To make a robot bow and rise again, a linear actuator pulls and pushes a lever at its waist shaft with up to 1,800 N, through 60 degrees of swing, 30 to each side of square to its rod. The actuator's 10 mm pin is 105 mm from the shaft's centre, in a clevis with a slot 6.4 mm wide. The shaft is 25 mm in diameter. A keyed steel hub on it, 42 mm across, has its end face against the lever and takes all the torque from it. Sixty a year are needed.

The clevis slot sets the thickness at 6 mm, with 0.4 mm left to swing. The steel has to be weldable, since a weld round the hub's end carries the full 189 N m, so I use S355 plate, cut by laser. It is blackened after welding.

The outline is two arcs joined by straight tangents. Round the shaft the radius is 27 mm, which leaves a 6 mm ledge outside the hub for the weld. Round the pin it is 12 mm. The lever thus widens toward the shaft as the bending grows. At the hub's edge, 1,800 x 84 / 2,350 gives 64 MPa.

The pin's eye is reamed to 10.1 mm and bears 1,800 / 60 = 30 MPa. The shaft's hole is 25.5 mm, a loose fit. The hub does the centring, and weld shrinkage cannot make the plate grip the shaft.

The part in CadQuery (millimetres):

```python
"""Waist lever."""

import math
import cadquery as cq

WAIST_SHAFT_D = 25
LEVER = 105
LEVER_T = 6
LEVER_HUB_D = 42
CLEVIS_D = 10

boss, eye = LEVER_HUB_D / 2 + 6, 12
lean = math.acos((boss - eye) / LEVER)
c, s = math.cos(lean), math.sin(lean)

lever = (
    cq.Workplane("XY")
    .moveTo(boss * c, boss * s)
    .threePointArc((-boss, 0), (boss * c, -boss * s))
    .lineTo(LEVER + eye * c, -eye * s)
    .threePointArc((LEVER + eye, 0), (LEVER + eye * c, eye * s))
    .close()
    .moveTo(0, 0)
    .circle((WAIST_SHAFT_D + 0.5) / 2)
    .moveTo(LEVER, 0)
    .circle((CLEVIS_D + 0.1) / 2)
    .extrude(LEVER_T)
)

result = lever
```
